Through this window, staff in the aisle read three symbols and a lit shelf number on a storage chassis; unlit, the parts behind should hardly show. It carries no load beyond a fingertip.

It goes into the face of a plastic end cap, whose front is at z 26.5 mm from the chassis ear. The seat is at z 25, 42.3 mm high, and runs from x −219.55 out through the cap's end wall, which leans in 3° from x −241 at z 0. x counts from the rack's centre and y upward from the cap's mid-height, on which the seat is centred. A groove 1 mm wide, centred on x −219.2, crosses the cap's face at the seat's inner end. The window is cemented in. Light for the symbols arrives at z 24.8 through 3 mm rods at (−234.5, 7), (−234.5, 13) and (−228.5, 13). The number, 11 × 7 mm, is at z 10, centred on (−230, −8); the cap can be open below the seat there, down to z 18. Make 20,000 a year in a mould that opens straight.

Smoked polycarbonate hides what is unlit and still lets lamps through. Moulded in a polished tool, it needs no polishing afterwards. Left plain, it would show each rod only as a 3 mm dot. So before the window is fitted, its underside is pad-printed black in a 9.4 mm square centred on (−231.5, 10), with a clear symbol left within the 3 mm over each rod.

The plate is 42 mm high and 1.5 mm thick, so it lies flush with the cap, and its outer edge leans 3° to continue the end wall. The other edges lean alike, so that it releases from the mould, and the flat underside takes the print.

The number lies 15 mm below the plate's underside, too deep to read well from the side. The plate therefore runs flat across a wide opening in the cap, 17.2 × 21 mm and centred on (−229.7, −8). The opening is larger in height, because people look at a rack from above or below. The whole number shows up to 25° above or below, as (10.5 − 3.5) / 15 = tan 25°. From left or right it shows whole only up to about 10°, as the plate has no room for a longer opening.

The cap's designer is asked for this opening, with straight sides through the floor of the seat. It leaves at least 1.2 mm of seat under the plate's edges for the cement.

A funnel sunk 7 mm into the window, with a 13 × 8.5 mm floor 8.5 mm above the number, would show less. It would bring the number no nearer to the eye, and its floor would reach only 0.75 mm past the number at top and bottom. From more than about 5° above or below, part of the number would be seen through a sloping wall, which shifts and dims it.

The part in OpenSCAD (millimetres):

```openscad
// Status window.

$fn = 96;

WIDTH = 482;
SIDE_DRAFT = 3; // degrees that the cap's end wall and the plate's edges lean
PLAY = 0.15; // a side, between mouldings
CAP_Z = 26.5;
GROOVE_X = -219.2;
GROOVE_W = 1;
WINDOW_W = 42;
WINDOW_T = 1.5;
LEFT = -WIDTH / 2;
SEAT_Z = CAP_Z - WINDOW_T;
WINDOW_END = GROOVE_X - GROOVE_W / 2;

function slope(degrees) = tan(degrees);

x0 = LEFT + SEAT_Z * slope(SIDE_DRAFT);
x1 = WINDOW_END - PLAY;

// Flat over the cap's opening for the shelf number. The underside is printed black round a clear symbol over each rod.
module window() {
    size = [x1 - x0, WINDOW_W];
    inset = WINDOW_T * slope(SIDE_DRAFT);

    translate([(x0 + x1) / 2, 0, SEAT_Z])
        linear_extrude(height = WINDOW_T, scale = [1 - 2 * inset / size[0], 1 - 2 * inset / size[1]])
            square(size, center = true);
}

window();
```
